A gas-oil cylinder helps lift the arm of an industrial robot. The eye at each end of the cylinder sits on a steel pin. This part keeps the eye at its place along the pin.

- Datum: the pin's shoulder, 64 mm across, with a 0.8 mm chamfer on its rim.
- From the shoulder a journal of 49.96 mm runs 41.4 mm to a retaining washer. A fillet of 4 mm radius joins journal and shoulder, and nothing may touch it.
- The eye's inner ring is 35 mm wide, 50 mm in the bore and 60 mm outside. It needs 0.3 to 0.5 mm of end play.
- The cylinder's pull, up to 66 kN, passes straight from eye to journal. This part only locates the eye sideways.
- Dusty workshop, 5 to 40 °C.
- 2,000 a year, two per robot.

The journal leaves 41.4 - 35 = 6.4 mm beside the eye. A ring 6 mm long gives 0.4 mm of end play.

The fillet decides the section. It reaches 4 mm up the journal and 4 mm out on the shoulder, so a plain bore would ride on it. The bore is 50.2 mm for the last 1.5 mm only; from there a cone opens to 59 mm at the shoulder. The fillet is hollow, so the cone clears it by about 1.5 mm in the middle. The ring stands on the flat of the shoulder outside 59 mm.

The cone's ends need room too. The fillet's foot on the shoulder is 49.96 + 2 × 4 = 57.96 mm across. A cone only as long as the fillet, open to 58 mm, would leave 0.02 mm a side, but the ring hangs on the journal and drops (50.2 - 49.96) / 2 = 0.12 mm, so its edge would lap 0.1 mm onto the fillet. The cone therefore starts 4.5 mm from the shoulder and opens to 59 mm there. With the ring dropped, (59 - 57.96) / 2 - 0.12 = 0.4 mm is left beside the fillet's foot.

The outside is 64 mm, like the shoulder. At the eye's end a 1 mm chamfer leaves a face 62 mm across, which covers the 60 mm inner ring.

With no working load, strength doesn't matter. Free-cutting steel 11SMnPb30 turns quickly from bar, and zinc keeps rust off.

The model, in build123d:

```python
"""Pin spacer."""

import math
from functools import cache
from build123d import *

PIN_D = 50
PIN_ROOT = 64
PIN_FILLET = 4
FILLET_ROOM = 0.5  # at each end of the cone: the ring drops 0.12 on the journal
PIN_SPACER = 6


def outline(points):
    """The face inside corners (u, v), or (u, v, radius) where they are rounded; a hollow curve may have a negative radius."""
    spots, runs = [Vector(p[0], p[1]) for p in points], []
    for k, point in enumerate(points):
        here = spots[k]
        if len(point) < 3:
            runs.append([here])
            continue
        back, on = (spots[k - 1] - here).normalized(), (spots[(k + 1) % len(spots)] - here).normalized()
        half = math.acos(back.dot(on)) / 2
        reach = abs(point[2]) / math.tan(half)
        runs.append([here + back * reach, here + (back + on).normalized() * abs(point[2]) * (1 / math.sin(half) - 1), here + on * reach])
    edges = []
    for run, following in zip(runs, runs[1:] + runs[:1]):
        if len(run) == 3:
            edges.append(Edge.make_three_point_arc(*run))
        if (following[0] - run[-1]).length > 1e-6:
            edges.append(Edge.make_line(run[-1], following[0]))
    return Face(Wire(edges))


def turn(points, at=Plane.XY, mode=Mode.ADD):
    """Revolves a half section of (radius, z) corners about the plane's z."""
    return revolve(at.location * Plane.XZ.location * outline(points), Axis(at.origin, at.z_dir), mode=mode)


EYE_SPACER = [
    (PIN_D / 2 + PIN_FILLET + FILLET_ROOM, 0), (PIN_ROOT / 2, 0), (PIN_ROOT / 2, PIN_SPACER - 1), (PIN_ROOT / 2 - 1, PIN_SPACER),
    (PIN_D / 2 + 0.1, PIN_SPACER), (PIN_D / 2 + 0.1, PIN_FILLET + FILLET_ROOM),
]


@cache
def make_pin_spacer():
    """Keeps the eye off the pin's fillet."""
    with BuildPart() as spacer:
        turn(EYE_SPACER)
    return spacer.part


result = make_pin_spacer()
```
